This plate joins a post socket to the end of a grooming table's top frame. The frame's end tube is 25 mm high, with two holes for M8 bolts at mid-height, 112 mm apart; the underside of the board is 12.5 mm above their line. The socket, 30 mm wide, is welded to the plate's outer face midway between the bolts and reaches from 10.5 mm above their line to 65.5 mm below it. A dog pulling on the post puts up to 100 Nm on the joint in the plane of the plate, and up to 60 Nm that tries to tip it off the tube. It works in damp air, with 4,000 needed a year.

The socket is tall and narrow while the bolts are wide apart, so the plate is a T: a 50 mm wide skirt behind the socket and a 140 mm wide bar across the top for the bolts. The skirt is 76 mm high, the same as the socket, and leaves 10 mm on each side of it for a fillet weld.

Over 112 mm, 100 Nm puts about 900 N on each bolt, which is light. The tipping load is harder on the plate, since it twists each ear with 30 Nm. In an ear 26 mm high and 5 mm thick that makes about 158 MPa of shear, some three quarters of what S355 takes before it yields.

The plate is laser-cut flat, with two 9 mm holes. They sit 10.5 mm below the top edge, which leaves 2 mm under the board. Corners are rounded to 4 mm, including the inner ones, where ear and skirt meet.

The model, in FreeCAD:

```python
"""Socket plate. A skirt with two bolting ears at its upper end, which is +x.
The origin is at the skirt's mid-height, 27.5 below the bolts' line, on the face that lies against the tube."""

from math import radians, sin
import FreeCAD as App
import Part
from FreeCAD import Vector

RAIL = (25, 50, 2)
POST = (25, 25, 2)
TOP_RAIL = (30, 30, 1.5)
THICK = 3
LUG_T = 5
CLEAR = {4: 4.5, 5: 5.5, 6: 6.6, 8: 9, 12: 12.5}  # clearance holes
BASE_Z = 55
BASE_TOP = BASE_Z + RAIL[1]
ROLLER_D = 50
AXLE_H = ROLLER_D / 2 + THICK
ARM = 1140
ANGLE = 49
HINGE_Z = BASE_TOP + AXLE_H
RISE = ARM * sin(radians(ANGLE))
FRAME_Z = HINGE_Z + RISE + AXLE_H
BOARD_Z = FRAME_Z + TOP_RAIL[1]
TOP_END_Z = BOARD_Z - POST[1] / 2
SOCKET_L, SOCKET_TOP, PLATE_W, PLATE_SKIRT, PLATE_EAR, PLATE_BOLT_Y = 76, BOARD_Z - 2, 140, 50, 26, 56
SOCKET_Z = SOCKET_TOP - SOCKET_L / 2

ears = Part.makeBox(PLATE_EAR, PLATE_W, LUG_T, Vector(SOCKET_L / 2 - PLATE_EAR, -PLATE_W / 2, 0))

plate = Part.makeBox(SOCKET_L, PLATE_SKIRT, LUG_T, Vector(-SOCKET_L / 2, -PLATE_SKIRT / 2, 0))
plate = plate.fuse(ears).removeSplitter()
plate = plate.makeFillet(4, [e for e in plate.Edges if e.BoundBox.ZLength > LUG_T / 2])

for y in (-PLATE_BOLT_Y, PLATE_BOLT_Y):
    hole = Part.makeCylinder(CLEAR[8] / 2, LUG_T + 2, Vector(TOP_END_Z - SOCKET_Z, y, -1))
    plate = plate.cut(hole)

result = plate
Part.show(result)
```
